- Two of these stiffen each of the two forks of a 1,400 kg stacker, one along each edge; 800 a year.
- Datum: the fork face for x, the floor with forks down for z, the fork's centre line for y.
- On top lies the fork's blade, steel, 8 mm thick and 185 mm wide, underside at z = 80. From x = 1,030 it slopes down 12°.
- A support leg with its pins stands inside the fork, up to 69.5 mm from the centre line.
- At the rear is a carriage plate, x = -35 to 0, with its lower edge at z = 30. Between the fork's two bars it is open up to z = 88. It may be slotted for this part up to z = 130.
- Stay at least 20 mm off the floor.
- Rated load: a quarter of 1,400 kg at x = 600, which is 3.43 kN and 2.06 kN m at the face.
- The front end must slip into pallets.

Between the leg's pins and the fork's edge there are 23 mm, so a 20 mm plate on edge fits with 3 mm of play. S355, laser-cut: the bar is one flat outline, and the cut gives its taper for nothing.

Depth goes where the moment is. At the face the bar reaches from z = 25 to 80. Alone it would see 2.06 kN m / (20 x 55² / 6) = 204 MPa. Welded to the blade, it works with half the blade's width, and the lower edge drops to 115 MPa. Over the first 250 mm the underside rises to z = 32.

The heel passes through the carriage plate and stands up to z = 130. That gives 100 mm of height on its outer side and 42 mm on its inner side, where the plate is open below z = 88, welded on both faces of the plate, to take the moment.

With square edges the heel would lack a groove for these welds: it ends flush with the plate's back, and above the blade with its front too, so a fillet would find no corner there. The heel's edges therefore have a bevel of 6 mm x 45° at the back and, above the blade, at the front, ground after the laser cut. Both sides are bevelled alike, so that one bar fits either edge of the fork.

From x = 920 the underside rises to z = 56, and the bar ends at x = 1,024, just before the blade slopes down. The slim end leads into the pallet.

The part in CadQuery (millimetres):

```python
"""Fork bar. The fork face is at x = 666 and the floor at z = 0; y = 0 is the middle of the bar, 82.5 from the fork's centre line."""

import math
import cadquery as cq

FACE_X = 666
FACE_T = 35
FACE_BACK = FACE_X - FACE_T
FORK_L = 1150
FORK_TOP = 88
FORK_T = 8
FORK_BAR = 20
FORK_FOOT = 32
HEEL_Z = (25, 130)
HEEL_RUN = 250
HEEL_BEVEL = 6  # at 45 degrees, the groove for the welds to the carriage plate
NOSE_X = FACE_X + FORK_L - 120

under = FORK_TOP - FORK_T
part = (
    cq.Workplane("XZ")
    .polyline([
        (FACE_BACK, HEEL_Z[0]),
        (FACE_X, HEEL_Z[0]),
        (FACE_X + HEEL_RUN, FORK_FOOT),
        (NOSE_X - 110, FORK_FOOT),
        (NOSE_X - 6, under - 24),
        (NOSE_X - 6, under),
        (FACE_X, under),
        (FACE_X, HEEL_Z[1]),
        (FACE_BACK, HEEL_Z[1]),
    ])
    .close()
    .extrude(FORK_BAR / 2, both=True)
    .edges(cq.selectors.NearestToPointSelector((NOSE_X - 110, 0, FORK_FOOT)))
    .fillet(100)
    .edges(cq.selectors.NearestToPointSelector((NOSE_X - 6, 0, under - 24)))
    .fillet(8)
    .faces("<X")
    .edges("not <Z")
    .chamfer(HEEL_BEVEL)
)

# at the front only above the blade
for side in (-FORK_BAR / 2, FORK_BAR / 2):
    part = part.cut(
        cq.Workplane("XY", origin=(0, 0, FORK_TOP))
        .polyline([(FACE_X, side), (FACE_X - HEEL_BEVEL, side), (FACE_X, side - math.copysign(HEEL_BEVEL, side))])
        .close()
        .extrude(HEEL_Z[1] - FORK_TOP)
    )
part = part.cut(
    cq.Workplane("XZ")
    .polyline([(FACE_X, HEEL_Z[1]), (FACE_X - HEEL_BEVEL, HEEL_Z[1]), (FACE_X, HEEL_Z[1] - HEEL_BEVEL)])
    .close()
    .extrude(FORK_BAR / 2, both=True)
)

result = part
```
